Two of these make the gripper at the end of a surgical instrument: one is held still, and the other opens by up to 40° under a pull of two 0.5 mm ropes, with at most 0.48 N m. Both sit side by side on a 2 mm pin, in a fork whose slot is 6.4 mm wide and whose cheeks end 5 mm from the pin's axis, and the ropes work at a lever of 3.3 mm. They must grip at least 13 mm from the pin and, when shut, pass with the 10 mm shaft through an entry port, in contact with tissue; plan for 16 a year.

I want one shape for both jaws, so that the second is the first turned round. Each eye therefore takes half the slot, 3.125 mm, and the pair has 0.15 mm of end play. Beyond 5.3 mm from the pin, clear of the fork's cheeks, the nose widens to 6.3 mm, so the gripping faces meet over 5.7 mm between their rounded edges.

The eye is also the rope's drum. Its radius of 3.05 mm plus half a rope makes the lever of 3.3 mm, and two 0.7 mm holes in its rim take the ropes' ends. The ropes turn by 90° into these holes, and a sharp rim could cut them, so both mouths are rounded by 0.3 mm.

The nose starts 2 mm from the pin's axis, clear of the nearer hole's mouth, ends at 15 mm and tapers from 2.7 to 1 mm. The peak of 0.48 N m is 32 N at the end. Where the nose is still half as wide, 5.3 mm out, this bends it with 115 MPa. Milled 316 stands that, and it suits contact with tissue. Sharp edges could cut tissue, so the nose's are rounded by 0.3 mm, and its faces still grip out to 14.7 mm from the pin. The eye's edges, and the nose's short ones at its root and beside the other jaw's eye, stay square and are deburred.

The part in build123d (millimetres):

```python
"""Jaw. Its eye is half as wide as the fork's slot, and is the drum for its strands; the other jaw is the same piece turned round."""

import math
from build123d import *

TIP_JAW = -277
TIP_END = -292
TIP_SLOT = 6.4
TIP_ROOM = 5.3
TIP_DRUM = 3.05
TIP_PIN = 2
ROPE_HOLE = 0.7
NOSE_AT = 2  # clear of the nearer hole's mouth
ROUNDING = 0.3  # of the nose's edges, for the tissue, and of the holes' mouths, for the ropes; the other edges are deburred
DOWN = (Align.CENTER, Align.CENTER, Align.MAX)
CUT = Mode.SUBTRACT


def polar(r, angle):
    return Vector(r * math.cos(math.radians(angle)), r * math.sin(math.radians(angle)))


def drilled(d, depth):
    Cylinder(d / 2, depth, align=DOWN, mode=CUT)


def facing(at, normal):
    """A location whose z points out of a face."""
    return Location(Plane(origin=at, z_dir=normal))


TONGUE_HALF = TIP_SLOT / 2 - 0.05
JAW_ANCHORS = [facing(polar(TIP_DRUM, angle) + Vector(0, 0, TONGUE_HALF / 2), polar(1, angle)) for angle in (75, -60)]

length, half = TIP_JAW - TIP_END, TONGUE_HALF
with BuildPart() as jaw:
    with BuildSketch():
        Circle(TIP_DRUM)
        Circle(TIP_PIN / 2 + 0.025, mode=CUT)
    extrude(amount=half - 0.025)
    with Locations(*[anchor * Pos(Z=1) for anchor in JAW_ANCHORS]):  # from outside the drum, 1.5 deep
        drilled(ROPE_HOLE, 2.5)
    fillet(jaw.edges().filter_by(GeomType.BSPLINE), ROUNDING)  # the holes' mouths
    for height, room in ((half - 0.025, 0), (-half - 0.025, TIP_ROOM)):  # the nose is nearly as wide as the fork's slot
        with BuildPart() as nose:
            with BuildSketch():
                Polygon((NOSE_AT, 0), (length, 0), (length, 1), (NOSE_AT, 3 - 2 * NOSE_AT / length), align=None)
                if room:
                    Circle(room, mode=CUT)
            extrude(amount=height)
            fillet([e for e in nose.edges() if abs(e.center().Z) > 0.1 and e.center().X > NOSE_AT + 0.1], ROUNDING)

result = jaw.part
```
